A radio-controlled mower carries its battery and electrics on a shelf along the left of its engine bay. Thirty are needed a year. In mm, x runs to the rear from the roll hoop's middle, y outward from the machine's centre.

- Supports: a wall at y 248 to 254 and another at y 364, from x −250 to 611.
- The hoop's foot is welded on top, x ±38, y 321 to 378. Two ribs 9.5 thick carry it from below at x ±33.3; their tabs, y 300 to 352, must reach it. Water must drain from the hoop.
- Ahead of x −43 the hood's side hangs past the shelf, its inner face at y 376.
- M8: oil tank (−215, 277), (−75, 277); battery (48, 283), (342, 283).
- M6: controller (−224, 333), (−70, 333); relay box (441, 318), (595, 318); fuel neck (383, 344), (417, 344).
- The 17.5 kg battery jolts at 5 g.

The shelf bridges 110 mm between two walls and is welded to both, so a flat plate will do. I laser-cut it from 4.8 mm S355. The battery's 17.5 × 9.81 × 5 = 860 N at mid-span gives 860 × 110 / 4 = 24 N m. Over the battery's 242 mm length that is about 26 MPa.

The hoop must not bend the plate. Two slots, 0.2 mm larger than the tabs all round, let the ribs come up to its foot, and the load passes straight through. A 14 mm hole under the hoop drains it.

Behind the hoop's front face the plate runs out to y 381, which leaves a ledge for the foot's outer weld. Ahead of that it steps back to y 371, so the hood's side hangs past it with 5 mm to spare. The bolt holes are 10.6 and 8.1 mm, for DIN 929 nuts welded underneath, since nobody can reach below once the bay is closed. The nuts' centring collars measure 10.5 mm on the M8 and 8 mm on the M6, so they wouldn't enter plain clearance holes of 9 and 6.6 mm.

The part in build123d (millimetres):

```python
"""Left sill. Outward is -y here, and z = 0 is the plate's underside."""

import math
from functools import cache
from build123d import *

SIDES = LEFT, RIGHT = -1, 1
T2 = 1.9
T5 = 4.76
T10 = 9.53
NUT_SEAT = {6: 8.1, 8: 10.6}  # holes for the centring collars of DIN 929 weld nuts
HULL_IN = 248
SILL_Z = 545
HULL_END = 611
SILL_TOP = SILL_Z + T5
POD_FRONT = -250
SILL_Y = 381
SILL_FRONT_Y = 371
RIB_TAB = (300, 352)
TAB_PLAY = 0.2
HOOP_W = 76.2
HOOP_DEEP = 57.15
SKIN_Y = 376
SKIN_OUT = SKIN_Y + T2
OIL_TANK = dict(x=(-400, -45), z=(648, 1010), half=HULL_IN + 3, foot=SILL_TOP, foot_x=(-245, -45), end=T5)  # 58 litres inside, for 50 of oil
TANK_BOLT_OUT = 26
TANK_BOLT_IN = 30
FUEL_NECK = (400, -320)
NECK_BOLTS = [(-17, -24), (17, -24)]
BATTERY_X = 195
BATTERY_Y = -283
BATTERY = (242, 175, 190)
BOXES = {"Controller": (-147, -333, 130, 60, 140), "Tool valve": (385, 325, 110, 60, 90), "Receiver": (130, 322, 130, 80, 70), "Relay box": (518, -318, 130, 100, 52),
         "Hand pump": (262, 298, 44, 60, 130)}  # x, y, long, wide, high
BOX_EAR = 12
SUB = Mode.SUBTRACT


def outline(corners):
    """A face from its corners, each with a radius if it has one."""
    points, runs = [Vector(c[0], c[1]) for c in corners], []
    for k, (p, corner) in enumerate(zip(points, corners)):
        a, b = (points[k - 1] - p).normalized(), (points[(k + 1) % len(points)] - p).normalized()
        half = math.radians(a.get_angle(b)) / 2
        r = corner[2] if len(corner) > 2 else 0
        runs.append([p + a * (r / math.tan(half)), p + (a + b).normalized() * (r / math.sin(half) - r), p + b * (r / math.tan(half))] if r else [p])
    edges = []
    for run, following in zip(runs, runs[1:] + runs[:1]):
        edges += [Edge.make_three_point_arc(*run)] if len(run) == 3 else []
        edges += [Edge.make_line(run[-1], following[0])] if (run[-1] - following[0]).length > 1e-6 else []
    face = Face(Wire(edges))
    return face if face.normal_at().Z > 0 else -face


def holes(points, d):
    """Round holes in the open sketch."""
    with Locations(*points):
        Circle(d / 2, mode=SUB)


HOOP_RIB_X = [s * (HOOP_W - T10) / 2 for s in SIDES]  # under the front and rear walls of the hoop


def box_bolts(name):
    x, y, long = BOXES[name][:3]
    return [(x + s * (long / 2 + BOX_EAR), y) for s in SIDES]


def tank_bolts(tank):
    return [(x, s * (tank["half"] + TANK_BOLT_OUT)) for s in SIDES for x in (tank["foot_x"][0] + TANK_BOLT_IN, tank["foot_x"][1] - TANK_BOLT_IN)]


STRAP_BOLTS = [(BATTERY_X + s * (BATTERY[0] / 2 + 26), BATTERY_Y) for s in SIDES]


def sill_bolts(side):
    spots = {8: tank_bolts(OIL_TANK) + STRAP_BOLTS, 6: [p for name in BOXES for p in box_bolts(name)] + [(FUEL_NECK[0] + x, FUEL_NECK[1] + y) for x, y in NECK_BOLTS]}
    return {d: [p for p in group if p[1] * side > 0] for d, group in spots.items()}


def sill(side):
    step = -HOOP_W / 2
    corners = [(POD_FRONT, HULL_IN), (HULL_END, HULL_IN), (HULL_END, SILL_Y, 6), (step, SILL_Y, 3), (step, SILL_FRONT_Y, 3), (POD_FRONT, SILL_FRONT_Y, 6)]
    with BuildPart() as plate:
        with BuildSketch():
            add(outline([(c[0], side * c[1], *c[2:]) for c in corners]))
            for d, spots in sill_bolts(side).items():
                holes(spots, NUT_SEAT[d])
            holes([(0, side * (SKIN_OUT - HOOP_DEEP / 2))], 14)  # drains the hoop
            with Locations(*[(x, side * sum(RIB_TAB) / 2) for x in HOOP_RIB_X]):
                Rectangle(T10 + 2 * TAB_PLAY, RIB_TAB[1] - RIB_TAB[0] + 2 * TAB_PLAY, mode=SUB)
        extrude(amount=T5)
    return plate.part


@cache
def make_left_sill():
    return sill(LEFT)


result = make_left_sill()
```
